- Shelf in the nose of an unmanned aircraft, for equipment above and a camera turret below.
- Datum: nose tip on the centre line; x sideways, y aft.
- Rear: a 12 mm cross wall, front face at y = 610.
- Front: the belly's inside meets the shelf at y = 5 on the centre line and about 415 at x = ±300.
- Turret, 3 kg, hangs at (0, 300): four M5 on a 60 mm radius, cable in the middle.
- Battery, 7 kg: M5 at x = ±158, y = 393 and 507.
- Removable balance weight, 1.9 kg: M5 at (±65, 127).
- Lamp: M4 at x = ±43, y = 164 and 192. Air-data probe: M4 at x = ±18, y = 63 and 87.
- A steering column, 50 mm across, passes at (0, 566) and turns.
- Limit load 3.8 g. Yearly need: 6.

About 12 kg sits on this shelf: 12 x 9.81 x 3.8 = 450 N at the limit. The battery's share is 260 N, or 65 N a screw. Birch plywood of 6 mm, cut by laser, carries that over a bonded rim and takes all the holes in the same cut.

The front edge follows the belly, so it can be bonded along its whole curve. Two 50 mm tabs at x = ±265 enter the rear wall and stop just inside its far face.

Equipment that comes off again gets pressed-in tee nuts: 6.5 mm holes for M5 and 5.5 mm for M4. The turret's screws pass through 5.5 mm clearance holes, round a 40 mm cable port. An 80 mm wide notch, open to the rear, leaves 15 mm round the steering column. Two windows of 75 x 175 mm lie either side of the battery and run on behind it.

The model, in CadQuery:

```python
"""Nose deck."""

import math
import cadquery as cq

SKIN = 1.5  # sandwich: 160 g twill at 45 degrees each side of 1.2 foam, 0.75 kg/m2; glass plies replace the core at edges and screws
PLY = 6
BOND = 0.15
LAP = 0.1  # between sheets that lie on each other
TEE_NUT_D = {4: 5.5, 5: 6.5}  # holes for tee nuts
CLEAR = {3: 3.4, 4: 4.5, 5: 5.5, 6: 6.6, 8: 9}  # ISO 273 medium
JOINT_X, WING_TIP_X = 1300, 3510
BODY_ROWS = [
    (0, 0, 2900, 790, 960, 298, 238),
    (100, 64, 2894, 791, 960, 296, 232),
    (200, 215, 2874, 797, 962, 288, 217),
    (350, 495, 2820, 826, 967, 256, 199),
    (520, 835, 2730, 878, 974, 200, 181),
    (705, 1150, 2618, 930, 981, 144, 165),
    (900, 1400, 2525, 967, 986, 101, 137),
    (1100, 1590, 2488, 984, 988, 69, 92),
    (JOINT_X, 1735, 2535, 990, 990, 56, 56),
]  # NACA four-digit thickness
WING_ROWS = [BODY_ROWS[-1], (WING_TIP_X, 3170, 3788, 1102, 1156, 32, 32)]  # 5 degrees of washout trim the tailless wing
NOSE_BULKHEAD_Y = 616
NOSE_BULKHEAD_T = 12
DECK_Z = 770
DECK_HALF = 300
DECK_NOTCH = 40
DECK_TAB = 265
TAB_W = 50
DECK_WINDOW = (185, 260, 400, 575)
NOSE_LEG_BACK = 44
TURRET_Y = 300
TURRET_SCREW_R = 60
TURRET_PORT_D = 40
FOOT_OUT = 8
UNITS = {  # size, place on its panel
    "Battery": ((300, 130, 150), (0, 450)),
    "Nose lamp": ((70, 44, 120), (0, 178)),
    "Pitot probe": ((20, 40, 24), (0, 75)),
}
TRIM_Y = 127
TRIM_SCREW_X = 65


def lerp(a, b, f):
    return a + (b - a) * f


def spaced(a, b, n):
    return [lerp(a, b, k / n) for k in range(n + 1)]


def fair(xs, ys, first, last):
    """A draughtsman's spline through the points, with the given slopes at its ends."""
    n = len(xs) - 1
    h = [b - a for a, b in zip(xs, xs[1:])]
    d = [(b - a) / w for a, b, w in zip(ys, ys[1:], h)]
    m = [first, *d[1:], last]
    for _ in range(40):
        for i in range(1, n):
            m[i] = (3 * (h[i] * d[i - 1] + h[i - 1] * d[i]) - h[i] * m[i - 1] - h[i - 1] * m[i + 1]) / (2 * (h[i - 1] + h[i]))

    def value(x):
        i = min(max(sum(place <= x for place in xs) - 1, 0), n - 1)
        t = (x - xs[i]) / h[i]
        return (1 + 2 * t) * (1 - t) ** 2 * ys[i] + t * t * (3 - 2 * t) * ys[i + 1] + h[i] * t * (1 - t) * ((1 - t) * m[i] - t * m[i + 1])

    return value


def slopes(a, b):
    return [(q - p) / (b[0] - a[0]) for p, q in zip(a[1:], b[1:])]


def naca(u):
    """Share of the full thickness at u squared of the chord."""
    return 2.969 * u - 1.26 * u**2 - 3.516 * u**4 + 2.843 * u**6 - 1.036 * u**8


places, *columns = zip(*BODY_ROWS)
curves = [fair(places, *c) for c in zip(columns, [0] * 6, slopes(*WING_ROWS))]


def outer(x, u):
    """The point of the belly at x; u runs from nose to tail."""
    nose, tail, z0, z1, _, down = [c(abs(x)) for c in curves]
    return x, lerp(nose, tail, u * u), lerp(z0, z1, u * u) - down * naca(u) - lerp(LAP, SKIN + BOND / 2, u * u)


def normal(x, u):
    p = [v - w for v, w in zip(outer(x + 0.01, u), outer(x - 0.01, u))]
    q = [v - w for v, w in zip(outer(x, u + 1e-5), outer(x, u - 1e-5))]
    n = (p[1] * q[2] - p[2] * q[1], p[2] * q[0] - p[0] * q[2], p[0] * q[1] - p[1] * q[0])
    return [-v / math.hypot(*n) for v in n]


def point(x, u, depth):
    """The same, at a depth under the surface."""
    _, ny, nz = normal(x, u)
    _, y, z = outer(x, u)
    share = depth / (ny * ny + nz * nz)
    return x, y - ny * share, z - nz * share


def deck_edge(x):
    """How far forward the nose deck reaches inside the belly."""
    low, high = 0, 0.5
    for _ in range(20):
        u = (low + high) / 2
        low, high = (u, high) if point(x, u, SKIN + BOND)[2] > DECK_Z - PLY / 2 else (low, u)
    return point(x, u, SKIN + BOND)[1]


def patch(a0, a1, b0, b1, r=0):
    """A rectangular plate by its limits."""
    plate = cq.Workplane("XY").box(a1 - a0, b1 - b0, PLY)
    if r:
        plate = plate.edges("|Z").fillet(r)
    return plate.translate(((a0 + a1) / 2, (b0 + b1) / 2, 0))


def unit_holes(name):
    """The four screws of a box, on the panel that carries it."""
    (w, l, _), (x, y) = UNITS[name]
    return [(x + a * (w / 2 + FOOT_OUT), y + b * (l / 2 - FOOT_OUT)) for a in (1, -1) for b in (1, -1)]


TRIM_SCREWS = [(TRIM_SCREW_X, TRIM_Y), (-TRIM_SCREW_X, TRIM_Y)]

back = NOSE_BULKHEAD_Y - NOSE_BULKHEAD_T / 2
NOSE_LEG_Y = back - NOSE_LEG_BACK
edge = [(x, deck_edge(x)) for x in spaced(-DECK_HALF, DECK_HALF, 40)]

deck = (
    cq.Workplane("XY")
    .workplane(offset=-PLY / 2)
    .moveTo(*edge[0])
    .spline(edge[1:], includeCurrent=True)
    .lineTo(DECK_HALF, back)
    .lineTo(-DECK_HALF, back)
    .close()
    .extrude(PLY)
)

# tabs into the nose bulkhead
tab = patch(DECK_TAB - TAB_W / 2, DECK_TAB + TAB_W / 2, back - 1, NOSE_BULKHEAD_Y + NOSE_BULKHEAD_T / 2 - BOND)
deck = deck.union(tab).union(tab.mirror("YZ"))

# notch for the nose leg, and windows
window = patch(*DECK_WINDOW, r=25)
deck = (
    deck.cut(patch(-DECK_NOTCH, DECK_NOTCH, NOSE_LEG_Y - DECK_NOTCH, back + 40, r=30))
    .cut(window)
    .cut(window.mirror("YZ"))
)

# turret port and screws
deck = (
    deck.faces(">Z")
    .workplane(origin=(0, TURRET_Y, 0))
    .hole(TURRET_PORT_D)
    .polarArray(TURRET_SCREW_R, 45, 360, 4)
    .hole(CLEAR[5])
)

# tee nuts
deck = (
    deck.faces(">Z")
    .workplane(origin=(0, 0, 0))
    .pushPoints(unit_holes("Battery") + TRIM_SCREWS)
    .hole(TEE_NUT_D[5])
    .pushPoints(unit_holes("Nose lamp") + unit_holes("Pitot probe"))
    .hole(TEE_NUT_D[4])
)

result = deck
```
